A mobile cabinet rolls on four swivel casters, and this part joins each caster to the frame. Above it is the underside of an 80 mm wide steel tube with a 3 mm wall and 4.5 mm outside corner radii, so flat over the middle 71 mm, 115 mm from the floor when the cabinet stands on its feet. Below it is the caster's 64 × 76 mm top plate, 3 mm thick, with four 9 mm holes on 46 × 58 mm, the 46 mm across the tube; M8 × 12 screws enter from below. The caster is 101 mm high, and its wheel must then hang at least 1 mm clear of the floor. One caster may carry 200 kg on uneven ground. We need 800 a year.

The tube wall is only 3 mm, too thin for a good M8 thread, so the pad has to supply the thread and spread the load. I make it from S235 plate, which welds to the tube, laser cut and then tapped.

Height sets the thickness. Between tube and floor there are 115 mm, and the caster takes 101. A 12 mm pad leaves the wheel 2 mm clear. The M8 × 12 screw passes 3 mm of caster plate and engages 9 mm of thread, more than its own diameter.

The outline is 76 × 90 mm. It supports the whole caster plate, with 6 mm to spare at each side and 7 mm at each end, and stays 2 mm inside each side of the tube. Its long edges reach 2.5 mm past the tube's flat, over the rounded corners, and stand 0.8 mm off there; the weld along them has to fill that gap. The four threads go right through, so they are easy to tap. Corners have a 5 mm radius.

The part in CadQuery (millimetres):

```python
"""Caster pad."""

import cadquery as cq

PAD_T = 12
CASTER_HOLES = 58


def make_caster_pad():
    return (
        cq.Workplane("XY")
        .rect(76, 90)
        .extrude(PAD_T)
        .edges("|Z")
        .fillet(5)
        .faces(">Z")
        .workplane(origin=(0, 0, PAD_T))
        .rarray(CASTER_HOLES - 12, CASTER_HOLES, 2, 2)
        .hole(8)
    )


result = make_caster_pad()
```
